- Carries a free-flying toy airplane of 28 g at about 4 m/s, and at up to 6.5 m/s. It must also roll the airplane level by itself.
- Datum: mid-chord on the centreline.
- It sits in a V-shaped seat on the body, 24 mm wide and 80.4 mm long, whose faces rise 14.8° to each side. From the rear to 13 mm ahead of the datum the seat is flat. It then bends down 9° at 100 mm radius and runs on straight.
- A retaining bar, 3.4 mm thick, lies along the centreline on top. Its two 3 mm pegs pass down through the wing 4.5 mm behind and 11.5 mm ahead of the datum.
- Span limit: 500 mm.
- Used in halls and light wind; it hits walls.
- The maker can't press sheet thinner than 3 mm.
- 100,000 a year.

At 4 m/s and a lift coefficient of 0.8, 28 g needs about 3.5 dm². With the 80 mm chord that the seat sets, this gives a span of 454 mm with rounded tips.

I make the wing in one piece from polystyrene foam sheet of 50 kg/m³, die-cut and then hot-pressed. One stroke forms the camber and the dihedral, so there is no joint at the middle, where bending is greatest. The sheet is 3.2 mm, the stock size just above the press limit. The wing weighs 35,400 mm² × 3.2 × 0.00005 = 5.7 g.

At 6.5 m/s each half lifts about 0.35 N at 110 mm from the middle. Across the two peg holes that gives 39 / 126 ≈ 0.3 MPa, which a sample must prove.

The crease has an 8 mm inside radius, so the foam isn't folded sharply and the bar can lie in it. The peg holes are 3.2 mm. The outer edges are rounded to 1 mm.

CAD program (FreeCAD, mm):

```python
"""Wing."""

import math

import FreeCAD as App
import Part
from FreeCAD import Vector

CHORD = 80
PANEL_SPAN = 232
DIHEDRAL = 14.8
CREASE_R = 8
EDGE_R = 1
PRESSED = 3.2  # the wing is hot-pressed from 1/8 inch sheet; its edges are rounded thinner
CAMBER_X, CAMBER_R, DROOP = 13, 100, 9  # a gentle bend behind the leading edge
WING_TIP = [(CHORD / 2, 183), (31, 210), (15, 226), (-5, PANEL_SPAN), (-24, 227), (-35.5, 214), (-CHORD / 2, 194)]
BUTTON_PITCH = 23
PEG_D = 3
PEG_X = (-4.5, BUTTON_PITCH / 2)
PLAY = 0.2
CREASE_Z = CREASE_R + PRESSED


def wing_section(thickness, over=PLAY):
    """Flat behind, and bent down toward the leading edge; it reaches over both edges."""
    half = CHORD / 2 + over
    droop = math.radians(DROOP)

    def bend(z, angle):
        r = CAMBER_R + z
        return Vector(CAMBER_X + r * math.sin(angle), 0, r * math.cos(angle) - CAMBER_R)

    def end(z):
        p = bend(z, droop)
        return Vector(half, 0, p.z - (half - p.x) * math.tan(droop))

    def arc(z):
        return Part.Arc(bend(z, 0), bend(z, droop / 2), bend(z, droop)).toShape()

    front = Part.makePolygon([bend(0, droop), end(0), end(thickness), bend(thickness, droop)])
    back = Part.makePolygon([bend(thickness, 0), Vector(-half, 0, thickness), Vector(-half, 0, 0), bend(0, 0)])
    return Part.Face(Part.Wire([arc(0)] + front.Edges + [arc(thickness)] + back.Edges))


def panel_outline():
    points = [Vector(x, y, 0) for x, y in WING_TIP]
    tip = Part.BSplineCurve()
    tip.interpolate(Points=points, InitialTangent=Vector(0, 1, 0), FinalTangent=Vector(0, -1, 0))
    sides = Part.makePolygon([points[-1], Vector(-CHORD / 2, 0, 0), Vector(CHORD / 2, 0, 0), points[0]])
    return Part.Face(Part.Wire([tip.toShape()] + sides.Edges))


def is_skin(face):
    u0, u1, v0, v1 = face.ParameterRange
    return abs(face.normalAt((u0 + u1) / 2, (v0 + v1) / 2).z) > 0.9


def on_outline(edge):
    start, end = edge.Vertexes[0].Point, edge.Vertexes[-1].Point
    along_y = abs(start.x - end.x) < 1e-5
    at_side = abs(abs(start.x) - CHORD / 2) < 1e-5
    return edge.CenterOfMass.y > 1e-5 and (at_side or not along_y)


blank = panel_outline().extrude(Vector(0, 0, 10)).fuse(panel_outline().extrude(Vector(0, 0, -10)))
panel = wing_section(PRESSED).extrude(Vector(0, PANEL_SPAN + 5, 0)).common(blank.removeSplitter())
skin = [face for face in panel.Faces if is_skin(face)]
# the outline of both skins, without the root and the lines of the bend
panel = panel.makeFillet(EDGE_R, [edge for face in skin for edge in face.Edges if on_outline(edge)])

pegs = [Part.makeCylinder((PEG_D + PLAY) / 2, 20, Vector(x, 0, -10)) for x in PEG_X]

# the crease sweeps the root section from one panel to the other
axis, along = Vector(0, 0, CREASE_Z), Vector(1, 0, 0)
root = min(panel.Faces, key=lambda face: face.CenterOfMass.y)
crease = root.rotated(axis, along, -DIHEDRAL).revolve(axis, along, 2 * DIHEDRAL)
left = panel.rotated(axis, along, DIHEDRAL)
right = panel.mirror(Vector(0, 0, 0), Vector(0, 1, 0)).rotated(axis, along, -DIHEDRAL)
wing = crease.multiFuse([left, right]).removeSplitter()
wing = wing.cut(pegs)

result = wing
Part.show(result)
```
